A driverless truck needs a wall between its drive compartment and its battery. Positions are from the truck's centre line and the floor, seen from the front.

- The skirt's inside faces are 884 mm apart; the frame's underside is at 50 mm.
- The drive wheel, 175 mm ahead, pushes up with 15.4 kN through parts fixed to this wall.
- A battery lid rests on the top edge at 1,170 mm. It is 894 mm wide inside, with 57 mm inside bends.
- Hose and loom pass at x = ±230, height 115, in grommets for 70 mm holes.
- The battery socket's 60 × 32 mm snout passes at (−350, 1,110).
- M8 screws hold a controller panel at (±150, 780), (400, 780), (−280, 1,125) and (400, 1,125), a horn at (−385, 640) and an earthing strap at (−160, 90).
- M5 cable mounts: (−237, 350), (−157, 650), (130, 707).
- Yearly need: 100.

One wall must take the drive wheel's push, support the lid and carry the electrics. A laser-cut S355 plate, 884 × 1,120 × 20 mm, does this without ribs. The skirt, floor and drive supports are welded to it. The wheel's moment at its face is 15.4 kN × 0.175 m = 2.7 kN m, which the skirt shares.

The thickness also gives the M8 screws full threads in the plate itself. The three M5 holes are blind, with 10 mm of thread.

The top corners have a 72 mm radius. Square corners would strike the lid's 57 mm bends before the lid came down on the top edge.

The socket's window is 76 × 44 mm, which leaves 8 mm at each side of the snout and 6 mm above and below. Its corners are rounded to 10 mm.

The model, in CadQuery:

```python
"""Front bulkhead."""

import cadquery as cq

PITCH = {5: 0.8}

HALF = 450
FLOOR_Z = 50
CORNER_R = 72
SKIRT_T = 8
INSIDE = HALF - SKIRT_T
WALL_T, WALL_TOP = 20, 1170
TUNNEL_X, TUNNEL_Z = 230, 115
STUD_Z = 1080
PANEL_SCREWS = [(-150, 780), (150, 780), (400, 780), (-280, 1125), (400, 1125)]
SOCKET = (-350, STUD_Z)
HORN, STRAP = (-385, 640), (-160, 90)
MOUNT_EAR = 13


def tapped(d, depth):
    """A tapped blind hole, down from the origin, that ends in the drill's point."""
    pitch = PITCH[d]
    drill = round(d - pitch + 0.01, 1)
    drill_depth = depth + 3 * pitch
    return (
        cq.Workplane("XZ")
        .polyline([
            (0, 0),
            (d / 2, 0),
            (d / 2, -depth),
            (drill / 2, -depth),
            (drill / 2, -drill_depth),
            (0, -drill_depth - 0.3 * drill),
        ])
        .close()
        .revolve(360, (0, 0), (0, 1))
    )


TIE_FEET = [
    (-250 + MOUNT_EAR, 350),  # drive 3
    (-170 + MOUNT_EAR, 650),  # drive 4
    (130, 720 - MOUNT_EAR),  # drive 6
]

socket = (
    cq.Workplane(origin=(SOCKET[0], SOCKET[1] + 30, 0))
    .rect(76, 44)
    .extrude(WALL_T)
    .edges("|Z")
    .fillet(10)
)

tie_screw = tapped(5, 10).val()
tie_holes = (
    cq.Workplane(origin=(0, 0, WALL_T))
    .pushPoints(TIE_FEET)
    .eachpoint(lambda place: tie_screw.moved(place), True)
)

wall = (
    cq.Workplane("XY")
    .moveTo(0, (FLOOR_Z + WALL_TOP) / 2)
    .rect(2 * INSIDE, WALL_TOP - FLOOR_Z)
    .extrude(WALL_T)
    .edges("|Z and >Y")
    .fillet(CORNER_R)
    .faces(">Z")
    .workplane(origin=(0, 0, 0))
    .pushPoints([(TUNNEL_X, TUNNEL_Z), (-TUNNEL_X, TUNNEL_Z)])
    .hole(70)
    .pushPoints([*PANEL_SCREWS, HORN, STRAP])
    .hole(8)
    .cut(socket)
    .cut(tie_holes)
)

result = wall
```
